- Carries the pump and motor of a pressure washer in its plastic case and keeps metal from touching the case.
- Inside: a round peg on the unit, 7.9 to 8.2 mm in diameter and about 12 mm long.
- Outside: a hollow post in the case, with an 18 mm bore that narrows slightly inward and a 22 mm rim. The rim stands 4 mm from the face that the peg grows from.
- Six share a unit of less than 10 kg, so under 17 N each at rest.
- Vibration at about 63 and 283 Hz.
- Pushed on by hand. Six per machine: 300,000 a year.

Natural rubber suits a part that is always loaded and shaken. It is injection moulded in one piece.

The 7.7 mm bore grips the peg, so the ring stays on while the unit is lowered into the case. The body is 18.3 mm at the flange and 18 mm further in, for a light press in the post, and its end is chamfered to find the bore. That leaves about 5 mm of rubber round the peg. The post starts 4 mm out, so it backs only the outer 8 mm of the peg. At 17 N on 8 mm by 8 mm, the pressure is still only about 0.27 MPa.

A flange of 23 mm fills the 4 mm gap between unit and post, so the unit is also cushioned along the peg. The ring is 14 mm long and reaches 2 mm past the peg's tip.

The part in CadQuery (millimetres):

```python
"""Support ring."""

import cadquery as cq

PEG_D = 8
MOUNT_D = 18
MOUNT_FLANGE = 4


def ring(*corners):
    """A section of (diameter, z) corners, revolved about z."""
    return (
        cq.Workplane("XZ")
        .polyline([(d / 2, z) for d, z in corners])
        .close()
        .revolve(360, (0, 0, 0), (0, 1, 0))
    )


mount = ring(
    (PEG_D - 0.3, 0),
    (MOUNT_D + 5, 0),
    (MOUNT_D + 5, MOUNT_FLANGE),
    (MOUNT_D + 0.3, MOUNT_FLANGE),
    (MOUNT_D, 13),
    (MOUNT_D - 2, 14),
    (PEG_D - 0.3, 14),
)

result = mount
```
